Needed 400 times a year: the shaft that takes 6.4 N m at 600 rpm, both ways, from a reducer to the 112-tooth wheel of a rotary table. Measure heights from the lower face of its 17×30×7 bearing. From below comes a 13.98 shaft, ending at −1.5, with a 5 mm key that stands out to a radius of 9. A slit clamp collar of 19 bore, 10 wide, sits round the joint at −6.8, with a 2 mm pin at mid-width, 90 degrees from its slit, to keep it in place, and a 7.6 mm spring, 9.7 long as fitted, pushes up from the shaft's end. A 15×23×3 lip seal lies at 7.3 to 10.3. The wheel (normal module 0.8, 16.26 degrees left-hand, shift −0.4) lies at 18.5 to 29.5 on an axis 52.5 away, for 8:1. A needle bearing of 8 bore takes the tip at 30.5 to 40.5.

An 8:1 ratio means 14 teeth, few enough to want a shift of +0.4 for a stronger root. I turn the shaft from 16MnCr5 and hob the teeth on it, 11.5 wide. Teeth, seal land and needle journal are case-hardened, while the socket stays tough because it has to flex.

The socket is 14 inside and 19 outside. One slot 5.02 wide crosses both walls: one side takes the key, the other lets the collar close the socket. It ends 0.8 beyond the collar, so the whole gripped length can give. A 2.3 hole receives the collar's pin, and an 8.2 pocket holds the spring.

Between seal and teeth is a neck of 10, just under the root circle and 6.5 long, so a fine-pitch hob of 25 mm runs out before it reaches the seal's land. A common one of 50 would cut about 1 deep into it, so the drawing must name the smaller hob. The neck's torsion is 16 × 6,400 / (π × 10³) = 33 MPa. The land ends in a 30 degree lead-in for the lip.

The model, in CadQuery:

```python
"""Pinion shaft. z = 0 is the socket's open end, 12.5 below the bearing's lower face; the Z_ constants count from the motor's face."""

from math import acos, cos, degrees, dist, pi, radians, sin, sqrt, tan
import cadquery as cq

LEAD, EDGE = 0.5, 0.3  # lead-in chamfer, broken edge
CLOSE = 0.02
TIGHT = 0.012  # interference of a bearing seat
RAMP = 30  # degrees of the lead-in that opens a seal's lip
RELIEF_W, RELIEF = 1.1, 0.4  # undercut at a ground shoulder: width, diameter less
CROSS_ROLLER = (50, 80, 13)  # RB5013, clearance C0, running accuracy P5
B6903 = (17, 30, 7)  # sealed
TIP_NEEDLES = (8, 12, 10)
PINION_SEAL = (15, 23, 3)
SPRING_FITTED = 9.7
KEY_W = 5
OFFSET = 52.5  # between the input and output axes
ADAPTER_H = 32.5
BODY_H = 33.5
FLANGE_H = 17.5
SPACER_H = 32.5
BASE_H = 12
HOUSING_H = 26.5
Z_BODY = ADAPTER_H
Z_FLANGE = Z_BODY + BODY_H
Z_SPACER = Z_FLANGE + FLANGE_H
Z_BASE = Z_SPACER + SPACER_H
Z_HOUSING = Z_BASE + BASE_H
Z_TOP = Z_HOUSING + HOUSING_H
PRESSURE = 20
PINION_BACKLASH = 0.005
FINAL_M = 0.8
PINION_Z = 14
WHEEL_Z = 112
SHIFT = 0.4
WHEEL_W = 11
PINION_W = 11.5
HELIX = degrees(acos(FINAL_M * (PINION_Z + WHEEL_Z) / 2 / OFFSET))  # right-hand pinion, left-hand wheel
CLAMP_PIN_HOLE = 2.3  # in the socket's wall, for the pin that keeps the slack collar at its height and its slit in line with the slot
Z_CARRIER = 41.5
SHAFT_D = 14
CARRIER_L = 59
Z_COLLAR_SCREW = 95.2
Z_PINION = 89.5
SOCKET_D = 19
SOCKET_DEPTH = 11.5  # and of its slot, which ends beyond the collar
SLOT_W = KEY_W + CLOSE
SLOT_R = 0.5
SPRING_ROOM_D = 8.2
PINION_NECK_D = 10
NECK_R = 1
Z_PINION_BEARING = 102
PINION_RAMP = 2  # less than the seal's land, on the diameter
HOB_RUN_OUT = 6.5  # keeps a 25 mm hob off the seal's lead-in and land
JOURNAL_D = TIP_NEEDLES[0]
RUNNING_GAP = 0.5  # above the wheel, and between the pinion's teeth and the needle bearing
SHOULDER_T = 3
RETAINER_T = CROSS_ROLLER[2] / 2
Z_RETAINER = Z_TOP - RETAINER_T
Z_MAIN_BEARING = Z_RETAINER - CROSS_ROLLER[2]
CAVITY_H = Z_MAIN_BEARING - SHOULDER_T - Z_HOUSING
Z_WHEEL = Z_HOUSING + CAVITY_H - RUNNING_GAP - WHEEL_W
Z_TIP_BEARING = Z_WHEEL + PINION_W + RUNNING_GAP
Z_NOSE = Z_TIP_BEARING + TIP_NEEDLES[2]


def polar(r, angle):
    return r * cos(radians(angle)), r * sin(radians(angle))


def chamfered(corners):
    """The points (diameter, z) of a half section whose corners are (diameter, z) or (diameter, z, chamfer)."""
    points = []
    for k, (d, z, *size) in enumerate(corners):
        for other in (corners[k - 1], corners[(k + 1) % len(corners)]) if size else ():
            share = size[0] / dist((d / 2, z), (other[0] / 2, other[1]))
            points.append((d + (other[0] - d) * share, z + (other[1] - z) * share))
        if not size:
            points.append((d, z))
    return points


def undercut(d, z):
    """The corners of the relief in a seat whose shoulder is at z, from the shoulder on."""
    return [(d - RELIEF, z), (d - RELIEF, z + RELIEF_W), (d, z + RELIEF_W)]


def ramp(land, end, z):
    """The corners of a seal's lead-in, from the diameter land down to the diameter end at z."""
    return [(land, z - (land - end) / 2 / tan(radians(RAMP))), (end, z)]


def pitch_d(module, teeth, helix=0):
    return module * teeth / cos(radians(helix))


def flank(module, teeth, backlash, shift=0, helix=0):
    """One flank from root to tip, as (radius, degrees from the tooth's middle)."""
    r = pitch_d(module, teeth, helix) / 2
    pressure = acos(1 / sqrt(1 + (tan(radians(PRESSURE)) / cos(radians(helix))) ** 2))
    base = r * cos(pressure)
    root, tip = r + module * (shift - 1.25), r + module * (shift + 1)
    half = (pi / 2 + 2 * shift * tan(radians(PRESSURE))) / teeth - backlash / (2 * r) + tan(pressure) - pressure
    first, last = (sqrt(max(v / base, 1) ** 2 - 1) for v in (root, tip))
    rolls = [sqrt(first**2 + (last**2 - first**2) * k / 4) for k in range(5)]
    points = [(base * sqrt(1 + t * t), degrees(half - t + acos(1 / sqrt(1 + t * t)))) for t in rolls]
    return [(root, points[0][1])] * (root < base) + points


def helical(teeth, backlash, shift, helix, z, width, first=0):
    """A helical gear from z up, with a tooth at the angle first."""
    side = flank(FINAL_M, teeth, backlash, shift, helix)
    (root, foot), (tip, land), step = side[0], side[-1], 360 / teeth
    outline = cq.Workplane("XY", origin=(0, 0, z)).moveTo(*polar(root, first - foot))
    for k in range(teeth):
        middle = first + k * step
        rising = [polar(r, middle - a) for r, a in side]
        falling = [polar(r, middle + a) for r, a in side]
        if len(side) > 5:
            outline = outline.lineTo(*rising[1])
        outline = (
            outline.threePointArc(rising[-3], rising[-1])
            .threePointArc(polar(tip, middle), falling[-1])
            .threePointArc(falling[-3], falling[-5])
        )
        if len(side) > 5:
            outline = outline.lineTo(*falling[0])
        outline = outline.threePointArc(polar(root, middle + step / 2), polar(root, middle + step - foot))
    twist = degrees(2 * width * tan(radians(helix)) / pitch_d(FINAL_M, teeth, helix))
    return outline.close().twistExtrude(width, twist)


SEAT_6903 = B6903[0] + TIGHT
PINION_SEAT, PINION_TEETH, PINION_L, PINION_CLAMP = (z - Z_PINION for z in (Z_PINION_BEARING, Z_WHEEL, Z_NOSE, Z_COLLAR_SCREW))
PINION_NECK, PINION_JOURNAL = PINION_TEETH - HOB_RUN_OUT, PINION_TEETH + PINION_W
SPRING_FLOOR = Z_CARRIER + CARRIER_L + SPRING_FITTED - Z_PINION
PINION_LAND = [
    (SEAT_6903, PINION_SEAT + B6903[2] - LEAD), (PINION_SEAL[0], PINION_SEAT + B6903[2] + LEAD), *ramp(PINION_SEAL[0], PINION_SEAL[0] - PINION_RAMP, PINION_NECK)]
PINION_SECTION = [
    (0, SPRING_FLOOR), (SPRING_ROOM_D, SPRING_FLOOR), (SPRING_ROOM_D, SOCKET_DEPTH), (SHAFT_D, SOCKET_DEPTH, EDGE), (SHAFT_D, 0, LEAD),
    (SOCKET_D, 0, EDGE), (SOCKET_D, PINION_SEAT), *undercut(SEAT_6903, PINION_SEAT), *PINION_LAND, (PINION_NECK_D, PINION_NECK),
    (PINION_NECK_D, PINION_JOURNAL), *undercut(JOURNAL_D, PINION_JOURNAL), (JOURNAL_D, PINION_L, LEAD), (0, PINION_L)]

shaft = (
    cq.Workplane("XZ")
    .polyline([(d / 2, z) for d, z in chamfered(PINION_SECTION)])
    .close()
    .revolve(360, (0, 0, 0), (0, 1, 0))
)
shaft = (
    shaft.edges("%CIRCLE")
    .filter(lambda e: abs(e.radius() - PINION_NECK_D / 2) < 1e-6)
    .edges("<Z")
    .fillet(NECK_R)
)
shaft = shaft.union(helical(PINION_Z, PINION_BACKLASH, SHIFT, HELIX, PINION_TEETH, PINION_W, first=180 / PINION_Z))

# keyway and clamp slit in one, in line with the collar's slit
slot = cq.Workplane("XY").box(2 * SOCKET_D, SLOT_W, 2 * SOCKET_DEPTH).edges("|X").fillet(SLOT_R)
pin_hole = cq.Workplane("XZ", origin=(0, 0, PINION_CLAMP)).circle(CLAMP_PIN_HOLE / 2).extrude(SOCKET_D)

result = shaft.cut(slot).cut(pin_hole)
```
